Tableware and books stand on this shelf, 25 kg at most, in a cabinet bay 648 mm wide. It may sag 2 mm.

It rests on four steel pins, two in each wall of the bay, 97 and 451 mm behind the cabinet's front. Each pin has a ledge reaching 12 mm from the wall and an upright leg 1.8 mm thick, which stands between wall and shelf. The back panel's face is at 488 mm. A solid wood lip, 10 mm deep, is glued along the shelf's front edge and occupies 62 to 72 mm; sliding doors pass in front of it.

The user must be able to lift the shelf off its pins and set it at another height. Room air varies from 35 to 65% humidity. 2,400 are needed a year.

The shelf must stay flat and keep its size, so it is plywood rather than solid wood. At 643 mm long it has 2.5 at each end, enough for the pin's 1.8 mm leg. It is 413.5 deep and stops 2.5 short of the back, so it lifts off its pins freely.

It is 25 mm thick. Under 250 N spread along it, the sag is 5 x 250 x 643³ / (384 x 7000 x 538,000) = 0.2 mm, a tenth of what is allowed. Thinner board would do for stiffness; 25 gives the lip a broad glue face.

The panel is a plain rectangle with no holes or notches, because the pins only carry it. The router cuts it out, and either face can go up before the lip is glued on. The price is that nothing holds the shelf down.

The model, in FreeCAD:

```python
"""Outer shelf."""

import FreeCAD as App
import Part
from FreeCAD import Vector

WIDTH, OVERHANG = 2000, 25
DEPTH = 500
POST = 60
PLY = 18
THICK_PLY = 25
BACK_PLY = 12
LIPPING = 10
DIVIDER_X = 300  # behind the overlap of the doors
CASE_X = WIDTH / 2 - OVERHANG  # outer face of a side
INNER_X = CASE_X - PLY  # its inner face
BACK_Y = DEPTH - BACK_PLY
SHELF_Y = POST + 2
SHELF_GAP = 2.5
OUTER_SHELF = INNER_X - DIVIDER_X - PLY / 2 - 2 * SHELF_GAP

length = OUTER_SHELF
front = SHELF_Y + LIPPING
depth = BACK_Y - SHELF_GAP - front

result = Part.makeBox(length, depth, THICK_PLY, Vector(-length / 2, front, -THICK_PLY))
Part.show(result)
```
